- One of two parallel links in a toy robot's arm, and the one that is driven. It swings the hand and wheel outward by 60°.
- Datum: the shoulder axis, x outward, y forward, arm folded, z = 0 at the link's mid-height.
- Shoulder: a fixed 3 mm steel pin, with 7.2 mm between its head and the bonnet's post.
- Wrist at (6.4, -36.4). The hand has a space 7.5 mm high here, and slots 2.8 mm wide above and below it, out to z = ±6.5.
- A 2.4 mm driving pin at (-6.3, 3.6) moves straight back by 7.3 mm. It reaches from z = -1 to 1.3, where its carrier begins.
- The other link's shoulder eye, 6.2 mm across, is at (-3, -11.5).
- The toy, up to 420 g, may be lifted by one hand: 4.1 N, 40 mm from the shoulder.
- 200,000 a year; the right and left arms are mirror images.

A straight bar won't do. Its centre line would pass 4.95 mm from the other link's eye, and half of a 4.1 mm bar plus the eye's 3.1 mm radius makes 5.15. So the link bows outward past the eye and clears it by about 0.3 mm.

It is 7 mm high, to fill the space at the shoulder with little rattle, and 4.4 mm thick there, down to 3 mm at the wrist. Lifting the toy gives 4.1 N × 40 mm = 164 N mm, about 7 MPa in the thin part even if this link takes it all.

The shoulder has a 3.1 mm bore; the wrist pin, 2.7 mm thick and 10.8 mm long, is moulded on. A forked lever 2 mm thick takes the driving pin. Its slot has its play on the opening side, so that the arm closes fully.

Everything is symmetrical about mid-height, so the same ABS moulding turned over serves the other arm. The bar and eyes have draft both ways; the bore, the lever and the wrist pin's ends are straight, but short enough to draw without it.

The model, in CadQuery:

```python
"""Front link, drawn where it lies in the toy: the shoulder axis is at (29.1, 143.9), and z = 0 at the link's mid-height."""

import math
import cadquery as cq

DRAFT = 1
PLAY = 0.1
LEAD_IN = 0.25
SHOULDERS, WRISTS = ((26.1, 132.4), (29.1, 143.9)), ((32.5, 96), (35.5, 107.5))
LINK_HEIGHT = 7
WRIST_PIN = 2.7
SHOULDER_PIN = 3
PUSH_PIN = (22.8, 147.5)


def polar(r, angle, at=(0, 0)):
    return at[0] + r * math.cos(math.radians(angle)), at[1] + r * math.sin(math.radians(angle))


def bearing(a, b):
    return math.degrees(math.atan2(b[1] - a[1], b[0] - a[0]))


def post(at, d, height, draft=0):
    """A round boss or pin of diameter d at its start."""
    return cq.Workplane("XY", origin=(*at[:2], 0)).circle(d / 2).extrude(height, taper=draft)


def bore(d, start, end, at=(0, 0)):
    """A through hole with a lead-in at each end."""
    r, wide = d / 2, d / 2 + LEAD_IN + 0.1
    return (
        cq.Workplane("XZ", origin=(*at, 0))
        .polyline([(0, start - 0.1), (wide, start - 0.1), (r, start + LEAD_IN), (r, end - LEAD_IN), (wide, end + 0.1), (0, end + 0.1)])
        .close()
        .revolve(360, (0, 0), (0, 1))
    )


def link(line):
    """A bent bar from shoulder to wrist through (x, y, thickness), with draft both ways from its middle."""
    ways = [bearing(a, b) for a, b in zip(line, line[1:])]
    mitres = [(ways[0], 1), *[((a + b) / 2, math.cos(math.radians(b - a) / 2)) for a, b in zip(ways, ways[1:])], (ways[-1], 1)]
    left, right = ([polar(p[2] / 2 / c, w + turn, p) for p, (w, c) in zip(line, mitres)] for turn in (90, -90))
    # all bends are rounded, except the one where the left side runs straight on
    bends = cq.selectors.BoxSelector((0, 110, -1), (50, 140, 1)) - cq.selectors.NearestToPointSelector((*left[2], 0))
    outline = cq.Sketch().polygon([*right, *left[::-1], right[0]]).vertices(bends).fillet(6).reset()
    return (
        cq.Workplane("XY")
        .placeSketch(outline)
        .extrude(LINK_HEIGHT / 2, taper=DRAFT)
        .union(post(line[0], SHOULDER_PIN + 3.2, LINK_HEIGHT / 2, DRAFT))
        .union(post(line[-1], 4.6, LINK_HEIGHT / 2, DRAFT))
        .union(post(line[-1], WRIST_PIN, 5.4))
        .mirror("XY", union=True)
        .cut(bore(SHOULDER_PIN + PLAY, -LINK_HEIGHT / 2, LINK_HEIGHT / 2, line[0][:2]))
    )


# x runs from the shoulder toward the push pin
out = cq.Plane(
    origin=(*SHOULDERS[1], 0),
    xDir=(PUSH_PIN[0] - SHOULDERS[1][0], PUSH_PIN[1] - SHOULDERS[1][1], 0),
    normal=(0, 0, 1),
)

# forked lever
lever = (
    cq.Workplane(out)
    .polyline([(2, -2.1), (4, -2.7), (9.3, -2.7), (9.3, 2.7), (4, 2.7), (2, 2.1)])
    .close()
    .extrude(1, both=True)
)

# the play lies on the opening side, so that the arm closes fully
slot = (
    cq.Workplane(out)
    .moveTo(10, -1.22)
    .lineTo(10, 1.28)
    .lineTo(5.85, 1.28)
    .tangentArcPoint((4.7, 0.13), relative=False)
    .lineTo(4.7, -0.07)
    .tangentArcPoint((5.85, -1.22), relative=False)
    .close()
    .extrude(2, both=True)
)

result = (
    link([(*SHOULDERS[1], 4.4), (31.5, 136, 4.2), (31.55, 127, 4), (31.9, 118, 3.2), (33.8, 111.5, 3), (*WRISTS[1], 3)])
    .union(lever)
    .cut(slot)
)
```
